A tray must hold a plate against its left and front walls, and let go when it is out for loading. One sprung slide at the rear right corner does this.

Datum: x right from the slide's centre line, y to the rear from the face that a release pin pushes, with the plate clamped.

- Plate: corner R3.2, its sides meeting at (1.88, -80.26).
- Channel 10.2 mm wide with an aluminium floor, open at the right beyond x 10 near the pin.
- Guide: shoulder screw at y -20, shoulder 4 mm across and 8 high, head 7.
- Spring: 3.2 mm outside, 25 long when fitted, 3.5 N. It bears on a wall at y 13 that is 4 mm high.
- Release pin: 8 mm, centred at x 15, its lower end 5 mm above the channel's floor; it pushes the slide back 4 mm.
- Runs dry, wiped with ethanol; 200 a year.

A single slide has to push the plate two ways, so its jaw is cut at 45 degrees and meets the corner's arc near the slide's centre line.

Acetal runs dry on aluminium and withstands ethanol. At 200 a year it is milled from plate, as one L-shaped piece: a 10 mm wide bar with a tab at the rear reaching x 18, behind the release pin. The inside corner has R1.7.

Thickness is 7.8 mm, which leaves 0.2 mm under the guide screw's head. The slot is 10.5 x 4.3 mm. It lets the slide go back 4.5 mm, half a millimetre more than the pin needs, and forward 2 mm past the clamped position, so the jaw always closes on the plate and not on the screw.

The spring lies in a 3.5 mm bore, 18 mm deep from the rear. The bore's axis is only 2.8 mm above the floor, because the wall it pushes on is 4 mm high.

The part in OpenSCAD (millimetres):

```openscad
// Source pusher.

$fn = 96;
eps = 0.01;

SBS = [127.76, 85.48];
SBS_R = 3.2;
PUSHER_X = 62;
PUSHER_W = 10;
PUSHER_T = 7.8;
PUSHER_OPEN = 4;
PUSHER_SPAN = [-2, 4.5];  // travel from the clamped position, forward and back
TAB_X = 80;
TAB_T = 6;
GUIDE_Y = -20;  // y from the face of the pusher's tab
SPRING_D = 3.2;
SPRING_L = 25;
SPRING_SEAT = -12;
SPRING_Z = 2.8;
RELEASE_Y = 50;
RELEASE_D = 8;
STATION_Y = 170;
SOURCE_TRAVEL = [-243, 2];
SOURCE_TAB = RELEASE_Y + RELEASE_D / 2 - STATION_Y - SOURCE_TRAVEL[0] - PUSHER_OPEN;

half = PUSHER_W / 2;
jaw = (SBS[0] + SBS[1]) / 2 - (2 - sqrt(2)) * SBS_R - PUSHER_X - SOURCE_TAB;

module slot(length, d) {
    hull()
        for (y = [-1, 1] * (length - d) / 2)
            translate([0, y]) circle(d = d);
}

// A sprung slide; as the tray comes right out, the release pin holds its tab back.
module pusher(nose, span) {
    difference() {
        linear_extrude(PUSHER_T)
            difference() {
                // rounds the inner corner between the slide and its tab
                offset(r = -1.7) offset(delta = 1.7)
                    polygon(concat(nose, [
                        [half, 0],
                        [TAB_X - PUSHER_X, 0],
                        [TAB_X - PUSHER_X, TAB_T],
                        [-half, TAB_T]
                    ]));
                translate([0, GUIDE_Y - (span[0] + span[1]) / 2])
                    slot(span[1] - span[0] + 4, 4.3);
            }
        translate([0, SPRING_SEAT, SPRING_Z])
            rotate([-90, 0, 0])
                cylinder(d = SPRING_D + 0.3, h = SPRING_L);
    }
}

pusher([[-half, jaw + half], [half - 1, jaw - half + 1], [half, jaw - half + 1]], PUSHER_SPAN);
```
